The caster frame of a trailing mower pivots on two pins, and this part is the front end of each of its arms. The pin's centre is the datum. A pivot bush, 25 mm outside and 49 mm long, is welded across it, between two cheeks 50.8 mm apart. A plate lies 54 mm below the pin, and a rail ends 105 mm ahead of it. Starting 50 mm behind the pin, the arm runs outward at 36.5 degrees to the casters. On one side of the machine, two 6.35 mm lugs for the height adjuster are welded to this part's flanks and must swing between the cheeks. It carries up to 500 N·m of bending about the pin. Outdoor use; 300 a year.

Width is the tight dimension. Two lugs add 12.7 mm, so a tube 31.75 mm wide makes 44.5 mm and leaves 3 mm to each cheek; a 38 mm tube would leave nothing. Strength comes from height instead: 63.5 mm, with a 2.3 mm wall. Even with the 25.25 mm bush hole through both flanks, the section modulus is about 6,240 mm³, so 500 N·m gives 80 MPa. S235 is ample.

The stub starts 30 mm ahead of the pin. Its front corners then swing on a radius of 44 mm, clear of the plate at 54.

The rear end is sawn at 18.25 degrees, half the arm's splay. The arm, cut from the same tube at the same angle, meets it edge to edge for a butt weld. Sawing and one drilled hole make the whole piece, and it is coated after welding. The hole is drilled 25.25 mm, so that the bush slides through both flanks; a hole of 25 mm, the bush's own size, would leave it no play.

CAD program (CadQuery, mm):

```python
"""Arm stub."""

from math import atan2, degrees, radians, tan
import cadquery as cq

PLATE = 9.53
SMALL_TUBE, SMALL_WALL, SMALL_R = 31.75, 2.3, 4
BODY_X = 282  # from the machine's middle to the outer face of the towing carrier's side
RAIL_X = BODY_X + PLATE / 2
BUSH_D = 25
CASTER_X = 414
CASTER_Y = 222
ARM_KNEE = 50
ARM_NOSE = -30
ARM_H = 63.5
ARM_SPLAY = degrees(atan2(CASTER_X - RAIL_X, CASTER_Y - ARM_KNEE))


def pads(w, h, r, depth, plane):
    """Rectangle with corners of radius r."""
    profile = cq.Sketch().rect(w, h).vertices().fillet(r)
    return plane.placeSketch(profile).extrude(depth)


def tube(w, h, wall, radius, length, plane):
    outer = pads(w, h, radius, length, plane)
    return outer.cut(pads(w - 2 * wall, h - 2 * wall, radius - wall, length, plane))


def mitre(body, y, angle):
    """Cuts a tube that lies along y by an upright plane through (0, y)."""
    rise = SMALL_TUBE * tan(radians(angle))
    waste = (
        cq.Workplane("XY")
        .polyline([
            (-SMALL_TUBE, y + rise),
            (SMALL_TUBE, y - rise),
            (SMALL_TUBE, y + SMALL_TUBE),
            (-SMALL_TUBE, y + SMALL_TUBE),
        ])
        .close()
        .extrude(ARM_H, both=True)
    )
    return body.cut(waste)


def make_arm_stub():
    nose = cq.Workplane("XZ", origin=(0, ARM_NOSE, 0))
    part = tube(SMALL_TUBE, ARM_H, SMALL_WALL, SMALL_R, ARM_NOSE - ARM_KNEE - 20, nose)
    part = mitre(part, ARM_KNEE, ARM_SPLAY / 2)
    # the bush slides through both flanks
    bore = cq.Workplane("YZ").circle((BUSH_D + 0.25) / 2).extrude(SMALL_TUBE, both=True)
    return part.cut(bore)


result = make_arm_stub()
```
